Each battery connector has two of these contacts, so 40,000 are needed a year. One carries up to 30 A for minutes from a 10 AWG lead (5.3 mm² of strands, 4.6 mm over the insulation) to an identical contact turned over. In the housing, measured from its tail end and its back, the contact goes in from the tail and lies on a ledge at height 8.2, which runs only from 31.5 to 33.5 mm from the tail. Behind and before the ledge, the way is open further down. A fixed spring seat has its underside at height 11.8 as far as 29.5 mm from the tail. From there a leaf spring slopes down to a tip 50.7 mm from the tail, at height 9.2, which must press the contact and stop it backing out. The way is 11.4 mm wide at the lead and 8.8 mm at the front. The partner is this contact rotated half a turn about a cross axis, 47.25 mm from the tail at height 8. They slide together, should settle with a detent, and part by a straight pull.

Carrying 30 A and crimping on strands both favour copper. I take strip 1.5 mm thick, formed in a progressive die and on a multi-slide, tumbled and silver-plated. The narrowest part is 4 x 1.5 mm, or 5 A/mm².

The blade is 7 mm wide. Over its last 10.5 mm it slopes down at 7°, until the hook's bend ends the fall at 0.9 mm. Two such slopes ride over each other and then lie face to face, which makes the detent. They would overlap by 0.9 mm, so the springs have to give and press them together.

At the tip, the strip turns up into a hook. The leaf spring drops in behind it and blocks the way back. The tail is raised to height 10.3, so that its upper face bears under the spring's seat and the nose can't drop.

One pair of wings closes to 4.8 mm² round the strands, and a second pair grips the insulation.

The part in CadQuery (millimetres):

```python
"""Contact."""

from math import tan

import cadquery as cq

SHROUD_TOP = 14.3
PLUG_WALL = 1.8
ROOF = SHROUD_TOP - PLUG_WALL
CONTACT_T, CONTACT_R, CONTACT_W, NECK_W, CONTACT_Z = 1.5, 1.2, 7, 4, 8.2
TAIL_YS = (13, 19, 22)
BARREL, CRIMP = (25, 31.2), (NECK_W, 1)  # as crimped, a slot of 4.8 mm2 round the 5.3 mm2 of strands
COLLAR, COLLAR_CRIMP = (TAIL_YS[0], 17), (0.8, 4)  # grips the insulation
KINK_Y, HOOK_Y, CREST, HOOK_H, HOOK_R = 42, 52.5, 1.3, 3.45, 1.5
SPRING_T = 0.7
TAIL_Z = ROOF - SPRING_T - CONTACT_T


def fold(points, x0, x1, t, r, tip):
    """Sheet from x0 to x1, folded along points (y, z) with the metal on their left; the first end has round corners."""
    p = [cq.Vector(*q) for q in points]
    ways = [(b - a).normalized() for a, b in zip(p, p[1:])]
    depths = [cq.Vector(-way.y, way.x) * t for way in ways]
    bends = []
    for i, corner in enumerate(p[1:-1]):
        a, b = ways[i], ways[i + 1]
        setback = (r + t if a.cross(b).z > 0 else r) * tan(a.getAngle(b) / 2)
        bends.append((corner - a * setback, corner + b * setback, depths[i], depths[i + 1]))

    sheet = cq.Workplane("YZ", origin=(x0, 0, 0)).moveTo(p[0].x, p[0].y)
    for start, end, _, _ in bends:
        sheet = sheet.lineTo(start.x, start.y).tangentArcPoint(end, relative=False)
    far = p[-1] + depths[-1]
    sheet = sheet.lineTo(p[-1].x, p[-1].y).lineTo(far.x, far.y)
    for start, end, before, after in reversed(bends):
        at = end + after
        sheet = sheet.lineTo(at.x, at.y).tangentArcPoint(start + before, relative=False)
    near = p[0] + depths[0]
    sheet = sheet.lineTo(near.x, near.y).close().extrude(x1 - x0)
    if tip:
        sheet = sheet.edges("|Z and <Y").fillet(tip)
    return sheet


t, r, low = CONTACT_T, CONTACT_R, CONTACT_Z - CREST
tail = [*zip(TAIL_YS, (TAIL_Z, TAIL_Z, CONTACT_Z)), (BARREL[1] + t, CONTACT_Z)]
blade = [(BARREL[1] + t, CONTACT_Z), (KINK_Y, CONTACT_Z), (HOOK_Y, low), (HOOK_Y, low + HOOK_H)]
contact = fold(tail, -NECK_W / 2, NECK_W / 2, t, r, 0).union(
    fold(blade, -CONTACT_W / 2, CONTACT_W / 2, t, HOOK_R, 0.8)
)
for (y0, y1), z, (flat, bore) in ((BARREL, CONTACT_Z, CRIMP), (COLLAR, TAIL_Z, COLLAR_CRIMP)):
    contact = contact.union(
        cq.Workplane("XZ", origin=(0, y0, z - bore / 2))
        .slot2D(flat + bore + 2 * t, bore + 2 * t)
        .slot2D(flat + bore, bore)
        .extrude(y0 - y1)
    )

result = contact
```
